Design the rocker that joins a drive wheel and a front castor, one on each side of a tape-guided vehicle; 200 a year. Heights are from the floor, lengths from the pivot, sideways sizes from the pivot's mid-plane.

- Pivot: 20 mm pin, 75 high, in a bronze bush of 26 outside. Its lugs can be set to suit.
- Axle: 300 behind, 100 high. The gearbox (60 pilot, four M6 on a 70 circle) sits inboard, the wheel's spindle with the same spigot outboard. Wheel centre 42.5 outboard.
- Castor: swivel axis 200 ahead, 32.5 inboard. Its 110 x 102 seat plate, top face 141 high, is welded on. The wheel, 100 diameter, trails 38 and turns fully.
- Buffers: 25 diameter, tops 42 high, 68 ahead of and behind the pivot. They must stop the swing at 1.7°.

The pivot carries up to 3.7 kN. Axle and pivot must be parallel.

A flat plate does the whole job: 25 mm S235, laser-cut, with both bores made in one set-up so that axle and pivot stay parallel. It is coated after the castor's seat is welded on.

The thickness gives the bush its full length and lets one set of M6 x 40 screws clamp spindle, plate and gearbox together through four 6.6 mm holes.

The lower edge is 44.4 mm high, 2.4 mm over the buffers. At a buffer's far edge, 80.5 mm from the pivot, that is 1.7°.

Ahead of the pivot the plate rises into a horn 35 mm deep, over the turning castor. This is the weakest place. The castor takes 60 %, 2.2 kN. Swung inward, it is 70 mm off the plate's middle and twists the horn with 157 N m, about 32 MPa of shear. With 24 MPa of bending that makes 60 MPa combined, just over a quarter of yield.

The part in OpenSCAD (millimetres):

```openscad
// Swing arm, drawn lying flat: x runs rearward from the axle, with the pivot at -300; y is the height from the floor; z = 0 is one face, and the mid-plane lies at 12.5.

$fn = 180;
eps = 0.01;

DECK_Z = 285;
CLEARANCE = 6.6;  // M6
LEAD_IN = 0.5;

// Points on a bolt circle.
function ring(d, count, start = 0, at = [0, 0]) =
    [for (k = [0 : count - 1])
        let (a = start + 360 * k / count)
        at + d / 2 * [cos(a), sin(a)]];

function unit(v) = v / norm(v);
function full_turn(a) = (a % 360 + 360) % 360;

// The heading of the straight between circles [u, v, r]; r is positive where the outline turns left.
function heading(a, b) =
    let (du = b[0] - a[0], dv = b[1] - a[1])
    atan2(dv, du) - asin((b[2] - a[2]) / norm([du, dv]));

// The arc round circle c, from one heading to the next.
function arc(c, from, to) =
    let (
        turn = c[2] < 0 ? -full_turn(from - to) : full_turn(to - from),
        steps = c[2] == 0 ? 0 : max(1, ceil(abs(turn) / 360 * $fn))
    )
    [for (i = [0 : steps])
        let (h = from + (steps == 0 ? 0 : turn * i / steps))
        [c[0] + c[2] * sin(h), c[1] - c[2] * cos(h)]];

// Lines and arcs round the circles.
module outline(circles) {
    n = len(circles);
    runs = [for (k = [0 : n - 1]) heading(circles[k], circles[(k + 1) % n])];
    polygon([for (k = [0 : n - 1])
        each arc(circles[k], runs[(k + n - 1) % n], runs[k])]);
}

// The circles that round the inner corners [u, v, radius] of an open polyline.
function corners(points) =
    [for (k = [1 : len(points) - 2])
        let (
            p = points[k],
            here = [p[0], p[1]],
            back = unit([points[k - 1][0], points[k - 1][1]] - here),
            on = unit([points[k + 1][0], points[k + 1][1]] - here),
            middle = here + unit(back + on) * p[2] / sin(acos(back * on) / 2)
        )
        [middle[0], middle[1], p[2] * sign(cross(on, back))]];

SKIRT_Z = 20;
BODY_TOP = 220;
SKIN_T = 2;
DECK_T = 10;
FLOOR_Z = SKIRT_Z + SKIN_T;
FLOOR_T = 10;
FLOOR_TOP = FLOOR_Z + FLOOR_T;
TUBE = 40;
RAIL_TOP = BODY_TOP - SKIN_T;
PAD_T = 20;
SHORT_POST = DECK_Z - DECK_T - PAD_T - RAIL_TOP;
BRIDGE_T = 12;
CASTOR_H = RAIL_TOP - TUBE - SHORT_POST - BRIDGE_T;
CASTOR_X = 500;
CASTOR_SEAT = [55, 51];
WHEEL_D = 200;
AXLE = [0, WHEEL_D / 2];
PIVOT = [-300, 75];
SWING_T = 25;
BUFFER = [25, 10, 8];
BUFFER_GAP = 2.4;

GEARBOX_PILOT = 60;
GEARBOX_SCREWS = ring(70, 4, 45, AXLE);
BUSH_D = 26;
SWING_FOOT = FLOOR_TOP + BUFFER[1] + BUFFER_GAP;
SWING_WAIST = 104;
HORN_Z = CASTOR_H + BRIDGE_T;
HORN_H = 35;
HORN_END = -CASTOR_X - CASTOR_SEAT[0];
SWING_OUTLINE = [
    [AXLE[0], AXLE[1], AXLE[1] - SWING_FOOT],
    each corners([
        [0, 160, 0],
        [-150, SWING_WAIST, 80],
        [-350, SWING_WAIST, 40],
        [-405, HORN_Z + HORN_H, 40],
        [HORN_END, HORN_Z + HORN_H, 10],
        [HORN_END, HORN_Z, 0],
        [-435, HORN_Z, 15],
        [-392, SWING_FOOT, 10],
        [0, SWING_FOOT, 0]
    ])
];

module drill(d) {
    translate([0, 0, -eps])
        cylinder(h = SWING_T + 2 * eps, d = d);
}

module bore(d) {
    drill(d);
    translate([0, 0, SWING_T - LEAD_IN])
        cylinder(h = LEAD_IN + eps, r1 = d / 2, r2 = d / 2 + LEAD_IN + eps);
}

module swing_arm() {
    difference() {
        linear_extrude(height = SWING_T)
            outline(SWING_OUTLINE);

        // gearbox pilot
        translate(AXLE) bore(GEARBOX_PILOT);

        // bush seat
        translate(PIVOT) bore(BUSH_D);

        // gearbox screws
        for (at = GEARBOX_SCREWS)
            translate(at) drill(CLEARANCE);
    }
}

swing_arm();
```
